Job: the spindle on which a toy drone's plastic gear and propeller turn. The propeller is driven through the gear's own stem, so the spindle guides and holds but passes on little torque.

Datum: the gear hub's underside, which runs on the upper bush (z = 0).

- Two oiled bronze bushes, bore 1.5 mm, 2 mm long, lie between z = 0 and z = -10.
- The gear's bore is 1.48 mm and 7.1 mm deep; its hub is 3.3 mm high. The gear must stay on for good. It is fitted first, and the spindle then passes down through the bushes.
- A 0.3 mm washer and a 0.3 mm E-clip for a 1.2 mm groove go on below, with 0.3 mm end float.
- Up to 7,000 rpm, 0.4 N upward pull, knocks on the propeller.
- Garden use, damp grass. 200,000 a year.

A plain pin is enough, and at 200,000 a year it is best made from wire without turning. Stainless 304 stands damp grass. The header cuts and bevels it, the groove and knurl are rolled, and only the running length is ground.

It is 18.7 mm long. The lower 12.1 mm is ground to 1.46 mm, which leaves 0.04 mm for oil in the bushes. Nothing below the gear is thicker, so the pin passes through both bushes with the gear already on.

Above that the pin is 1.5 mm thick and fills the gear's bore to its end, which backs the plastic stem with steel for all 7.1 mm. A knurl 2.8 mm long and 1.56 mm across bites 0.04 mm a side into the 1.48 mm bore, inside the hub where the plastic is thickest.

The groove, 1.2 mm across and 0.35 mm wide, places clip and washer so that 0.3 mm of float remains. The groove is 0.05 mm wider than the clip, so under the upward pull the float is 0.35 mm, 0.05 mm more than asked. The groove must move 0.05 mm up the pin, so that its lower edge lies 0.7 mm from the pin's lower end instead of 0.65 mm; the float under the pull is then 0.3 mm.

The part in CadQuery (millimetres):

```python
"""Rotor shaft. A plain pin of wire, ground where it runs, with a groove for the clip and a knurl for the gear.

The pin stands on its lower end at z = 0, so the gear hub's underside lies at z = 11.6. The heights below are the drone's own; z() turns them into the pin's.
"""

import cadquery as cq

CARRIER_Z = 21.2
CARRIER_H = 10
WHEEL_Z = CARRIER_Z + CARRIER_H
WHEEL_HUB = (3.4, 3.3)
SHAFT_D = 1.5
JOURNAL = 1.46
KNURL = 1.56
SHAFT_Z, SHAFT_TOP = 19.6, 38.3
KNURL_Z = (WHEEL_Z + 0.5, WHEEL_Z + WHEEL_HUB[1])
END_FLOAT = 0.3
WASHER = (1.6, 3.4, 0.3)
CLIP = (1.2, 3.2, 0.3)  # DIN 6799 size 1.2
WASHER_Z = CARRIER_Z - END_FLOAT - WASHER[2]
CLIP_Z = WASHER_Z - CLIP[2]

z = lambda height: height - SHAFT_Z

knurl = (
    cq.Workplane("XY", origin=(0, 0, z(KNURL_Z[0])))
    .circle(KNURL / 2)
    .extrude(KNURL_Z[1] - KNURL_Z[0])
)
groove = (
    cq.Workplane("XY", origin=(0, 0, z(CLIP_Z) - 0.05))
    .circle(JOURNAL)
    .circle(CLIP[0] / 2)
    .extrude(CLIP[2] + 0.05)
)
shaft = (
    cq.Workplane("XY")
    .circle(JOURNAL / 2)
    .extrude(z(KNURL_Z[0]))
    .faces(">Z")
    .workplane()
    .circle(SHAFT_D / 2)
    .extrude(SHAFT_TOP - KNURL_Z[0])
    .faces("<Z or >Z")
    .edges()
    .chamfer(0.12)
    .union(knurl)
    .cut(groove)
)

result = shaft
```
